- Keeps the inner rings of two 30207 taper roller bearings apart on a pin, in the eye of a levelling rod.
- The pin measures 34.98 mm under the bearings.
- Nominal distance between the inner rings' ends: 6.5 mm, slightly different for each pair.
- The rings' abutment diameter is 44 mm, and the cages turn just outside it. The eye's bore there is 62 mm.
- A lock nut clamps rings and spacer together; allow 40 kN. It is drawn up hard in the cell, without any feel for preload.
- The rod pulls with up to 10 kN, and the pivot must have no play.
- In grease. 400 a year.

If the nut set the preload, each fitter would set it differently. With a solid spacer between the inner rings the nut can simply be drawn up hard, and the spacer's length decides.

So the ring is turned from C45 tube, parted off, and faced to the length measured on its own pair of bearings, nominally 6.5 mm. Adjustment happens once, on the bench.

The 35.1 mm bore slides over the pin. The outside stops at the 44 mm abutment diameter, clear of the cages. With 0.5 mm chamfers the end faces have about 430 mm², so 40 kN presses them with 93 MPa. C45 takes that without settling, and the preload stays.

The model, in CadQuery:

```python
"""Rod spacer."""

import cadquery as cq

PLAY = 0.1
ROD_BEARING = (35, 72, 18.25, 17, 15)
OUTSIDE = 44
LENGTH = 6.5  # between the cones, faced to suit on the bench: it sets the preload, and the nut is drawn up hard
LEAD = 0.5

result = (
    cq.Workplane("XY")
    .circle(OUTSIDE / 2)
    .circle((ROD_BEARING[0] + PLAY) / 2)
    .extrude(LENGTH)
    .faces("|Z")
    .edges()
    .chamfer(LEAD)
)
```
